The last piece of a toy squid's tentacle finishes the limb, touches the table when the figure stands, and offers a place for the owner's own elements.

- It sits on the flat end of a tube, 15.6 mm across outside and about 13 mm inside. That face is the datum.
- A cross axle, 4.8 mm over 1.8 mm ribs, stands 7.9 mm out of the face on its centre line. It is the only attachment.
- The free end carries one standard stud: 4.88 mm across, 1.7 mm high.
- Without the stud it is one brick high: 9.6 mm.
- It may carry the whole figure, 2.1 N, and is pulled off by hand.
- 400,000 a year, in a tool without slides if possible.

A cut-off cone makes a clean end: 16.4 mm across at its widest, 12 mm at the top, with the stud in the middle. Below it a skirt 3.2 mm high continues the tube's outline and stands on its wall. Four notches interrupt the skirt.

Inside, a 7 mm boss holds the axle from 3.2 mm above the face upward. Two pads 4.7 mm apart pinch it over 1 mm, and the rest of the hole is a slip fit. That keeps the tip on and still lets a hand pull it off. The space between boss and cone is hollow, under a 1.5 mm roof. A narrow bore runs on through the stud.

The widest edge lies 3.2 mm above the face, so the mould parts there. The cavity forms the cone and stud; the core forms the skirt, notches and axle hole. No slide is needed, because the pads sit at the hole's closed end, from 6.3 to 8 mm above the face, with the slip fit below them. With pads near the mouth, the hole would widen beyond them from 4.7 to 4.92 mm, so the core would catch by 0.11 mm behind each pad, and the core around the boss would keep it from springing. At the closed end they pinch the axle over 1 mm, up to its chamfer; the roof stiffens the boss, so they start short. If trial shots hold too lightly, the core is ground to lengthen them.

It is injection moulded in ABS, which has the spring for the pinch.

CAD program (CadQuery, mm):

```python
"""Tip. A cut-off cone on a notched skirt, with an axle hole and a hollow stud."""

import cadquery as cq

PITCH = 8.0
PLATE = 3.2
SIDE_GAP = 0.1
ONE = PITCH - 2 * SIDE_GAP
STUD_D, STUD_H, STUD_BORE = 4.88, 1.7, 3.0
SOCKET_D = 4.8  # grips a stud by 0.08
SIDE_WALL = (ONE - SOCKET_D) / 2
WALL, RIB = 1.2, 1.0
LEAD_IN = 0.3
CROSS_D, CROSS_SLOT, CROSS_BORE = 4.92, 1.88, 3.14
AXLE_SEAT = 4.7  # two springy walls pinch an axle's or a pin's sides by 0.1
ELBOW_D = 15.6
TIP_D, TIP_END_D, TIP_H, TIP_NOTCH_W = 16.4, 12.0, 9.6, 6.0
TIP_BOSS_D = 7.0
TIP_GRIP = 1.7  # the pads' height; the axle's chamfer leaves 1 mm of it to pinch


def stud():
    return cq.Workplane("XY").circle(STUD_D / 2).extrude(STUD_H).faces(">Z").edges().chamfer(LEAD_IN)


def cross(across, rib, depth):
    """The four-ribbed section of an axle or of its hole."""
    return (
        cq.Workplane("XY")
        .rect(2 * across, rib)
        .extrude(depth)
        .union(cq.Workplane("XY").rect(rib, 2 * across).extrude(depth))
        .intersect(cq.Workplane("XY").circle(across / 2).extrude(depth))
    )


def pads(across, height):
    """Two broad pads that reach in along y to a circle."""
    return (
        cq.Workplane("XY")
        .rect(CROSS_SLOT, across + RIB)
        .extrude(height)
        .cut(cq.Workplane("XY").circle(across / 2).extrude(height))
    )


def cross_hole(depth, grip, seat=AXLE_SEAT):
    """An axle hole from z = 0 up, a slip fit with a round middle. Over its grip, at the closed end so that the core draws out, it pinches two of the axle's ribs."""
    return (
        cross(CROSS_D, CROSS_SLOT, depth)
        .union(cq.Workplane("XY").circle(CROSS_BORE / 2).extrude(depth))
        .cut(pads(seat, grip).translate((0, 0, depth - grip)))
    )


def notches(width, inner, height):
    """The four gaps in a round element's rim. The tube has no studs; the gaps clear the four studs of a 2 x 2 plate, if the owner sets the piece on one."""
    return (
        cq.Workplane("XY")
        .polarArray(inner, 45, 360, 4)
        .rect(PITCH, width, centered=(False, True))
        .extrude(height)
    )


skirt, boss, roof = ELBOW_D / 2, TIP_BOSS_D / 2, TIP_H - SIDE_WALL
profile = [
    (0, PLATE),
    (boss, PLATE),
    (boss + 0.1, roof),
    (TIP_END_D / 2 - RIB, roof),
    (skirt - WALL - 0.1, PLATE),
    (skirt - WALL, 0),
    (skirt - 0.05, 0),
    (skirt, PLATE),
    (TIP_D / 2, PLATE),
    (TIP_END_D / 2, TIP_H),
    (0, TIP_H),
]
bore = cq.Solid.makeCone(
    STUD_BORE / 2 - 0.1, STUD_BORE / 2, TIP_H + STUD_H - PITCH, pnt=cq.Vector(0, 0, PITCH)
)

result = (
    cq.Workplane("XZ")
    .polyline(profile)
    .close()
    .revolve(360, (0, 0, 0), (0, 1, 0))
    .cut(notches(TIP_NOTCH_W, skirt - 2 * WALL, PLATE))
    .union(stud().translate((0, 0, TIP_H)))
    .cut(cross_hole(PITCH, grip=TIP_GRIP))
    .cut(cq.Workplane(obj=bore))
)
```
